- The block at the crossing of a robot's last two axes, J5 (bend) and J6 (twist). Datum: their crossing point.
- It turns between two cheeks 86 mm apart.
- J5 reducer: 48 mm output disc, its face 28 mm from the datum, six M5 threads on a 27 mm circle and a 4 mm dowel 20.5 mm off-axis. The 63 mm case round it ends 4 mm short of that face.
- Opposite: a trunnion with a 36 mm spigot 4 mm long, seated 41 mm out, and six M3 screws on 43 mm.
- J6 reducer: seat 44 mm from the datum, 48 mm pilot, six M4 screws and a 4 mm dowel on 71 mm; the case may be set at any angle.
- Two mitre gears, 32 mm across, mesh at the datum, in grease.
- J5's zero: with the tool flange looking down, a 4 mm pin through the trunnion's cheek enters the block 38 mm from J5's axis, square to J6, on the side away from the forearm.
- Peak torque 54 N m about J5, 31 about J6.
- Spatter outside. 400 a year.

Gear mesh depends on how squarely the two bores cross, so I mill the body from a 6061-T6 block, where every bore refers to the same few clampings. It is 82 mm wide, 2 mm clear of each cheek, and its back is rounded to 44 mm radius about J5, which saves about 0.18 kg at the arm's end.

From the trunnion's side a 36 mm bore runs to within 6 mm of the reducer's face. It houses one gear, and it just admits the heads of the M5 screws: 27 + 8.5 = 35.5 mm. Those screws clamp the 6 mm wall. A 35 mm bore along J6 takes the other gear.

The J6 screw circle is turned 30 degrees. Otherwise one hole would lie over the 66 mm pocket for the J5 case and break into it by about 3 mm.

A plugged M10x1 hole in one flank lets grease in. Dowels fix both reducers' angles.

The model, in CadQuery:

```python
"""Wrist body."""

import math
import cadquery as cq

PITCH = {3: 0.5, 4: 0.7}
CLEAR = {5: 5.5}
PILOT_DEPTH = 3

# the reducers, both size 17
GEAR_BODY = 63
GEAR_OUT = 22
GEAR_CIRCLE = 71
GEAR_OUTPUT = 48
OUTPUT_CIRCLE = 27
OUTPUT_COUNT = 6
DOWEL_RADIUS = 20.5  # on the output
WAVE_DOWEL = 4
WAVE_DOWEL_DEPTH = 5

J5_ZERO_R = 38  # from J5's axis to the pin that sets its zero; the pin goes in with the tool flange looking down
WRIST_R, WRIST_HALF, WRIST_ROOM, WRIST_WALL = 44, 41, 36, 6
J5_OUTPUT = 50 - GEAR_OUT
TRUNNION_CIRCLE = 43
J6_TURN = 30  # of the J6 reducer's case


def driven(y):
    """A workplane that looks along +Y."""
    return cq.Workplane(cq.Plane((0, y, 0), (1, 0, 0), (0, 1, 0)))


WRIST_END = cq.Workplane("XY", origin=(0, 0, WRIST_R))
WRIST_IDLE = cq.Workplane("XZ", origin=(0, -WRIST_HALF, 0))
WRIST_GREASE = cq.Workplane("YZ", origin=(WRIST_R, 0, 14))  # the mitre gears run in 20 g of lithium grease, grade 00


def spun(profile):
    """A body of revolution through (radius, height) points."""
    return cq.Workplane("XZ").polyline(profile).close().revolve(360, (0, 0, 0), (0, 1, 0)).val()


def bored(d, depth, lead):
    """A bore with a chamfer at the mouth."""
    r = d / 2
    return spun([(0, 0), (r + lead, 0), (r, -lead), (r, -depth), (0, -depth)])


def blind(d, depth, core, core_depth):
    """A blind hole with the drilled core that runs on below it."""
    r = d / 2
    point = core / 2 / math.tan(math.radians(70))
    return spun([
        (0, 0), (r, 0), (r, -depth), (core / 2, -depth),
        (core / 2, -core_depth), (0, -core_depth - point),
    ])


def tapped(m, depth):
    return blind(m, depth, m - PITCH[m], depth + 3 * PITCH[m])


def reamed(d, depth):
    return blind(d, depth, d - 0.2, depth + 1.5)


output_bore = bored(GEAR_OUTPUT, PILOT_DEPTH, 0.5)
room = bored(WRIST_ROOM, WRIST_HALF + J5_OUTPUT - WRIST_WALL, 0.5)
trunnion_screw = tapped(3, 10)
wave_screw = tapped(4, 12)
wave_dowel = reamed(WAVE_DOWEL, WAVE_DOWEL_DEPTH + 0.5)
zero_pin = reamed(4, 6)

wrist = (
    cq.Workplane("XZ")
    .moveTo(-WRIST_R, 0)
    .threePointArc((0, -WRIST_R), (WRIST_R, 0))
    .lineTo(WRIST_R, WRIST_R)
    .lineTo(-WRIST_R, WRIST_R)
    .close()
    .extrude(WRIST_HALF, both=True)
    .edges("|Y and >Z")
    .fillet(3)
)

# J5 reducer's side
wrist = (
    wrist.copyWorkplane(driven(WRIST_HALF))
    .circle((GEAR_BODY + 3) / 2)
    .cutBlind(-(WRIST_HALF - J5_OUTPUT - PILOT_DEPTH))
    .copyWorkplane(driven(J5_OUTPUT + PILOT_DEPTH))
    .pushPoints([(0, 0)])
    .cutEach(lambda loc: output_bore.moved(loc), True)
)

# idle side, and the screws and dowel of the J5 output
wrist = (
    wrist.copyWorkplane(WRIST_IDLE)
    .pushPoints([(0, 0)])
    .cutEach(lambda loc: room.moved(loc), True)
    .copyWorkplane(driven(J5_OUTPUT))
    .polarArray(OUTPUT_CIRCLE / 2, 0, 360, OUTPUT_COUNT)
    .circle(CLEAR[5] / 2)
    .cutBlind(-WRIST_WALL)
    .copyWorkplane(driven(J5_OUTPUT))
    .polarArray(DOWEL_RADIUS, 180 - 180 / OUTPUT_COUNT, 360, 1)
    .cutEach(lambda loc: wave_dowel.moved(loc), True)
    .copyWorkplane(WRIST_IDLE)
    .polarArray(TRUNNION_CIRCLE / 2, 30, 360, 6)
    .cutEach(lambda loc: trunnion_screw.moved(loc), True)
    .copyWorkplane(WRIST_IDLE)
    .pushPoints([(-J5_ZERO_R, 0)])
    .cutEach(lambda loc: zero_pin.moved(loc), True)
)

# J6 reducer's end
wrist = (
    wrist.copyWorkplane(WRIST_END)
    .pushPoints([(0, 0)])
    .cutEach(lambda loc: output_bore.moved(loc), True)
    .copyWorkplane(WRIST_END)
    .circle(35 / 2)
    .cutBlind(-WRIST_R)
    .copyWorkplane(WRIST_END)
    .polarArray(GEAR_CIRCLE / 2, J6_TURN + 30, 360, 6)
    .cutEach(lambda loc: wave_screw.moved(loc), True)
    .copyWorkplane(WRIST_END)
    .polarArray(GEAR_CIRCLE / 2, J6_TURN, 360, 1)
    .cutEach(lambda loc: wave_dowel.moved(loc), True)
)

# DIN 908 M10x1
wrist = wrist.copyWorkplane(WRIST_GREASE).circle(10 / 2).cutBlind(-28)

result = wrist
```
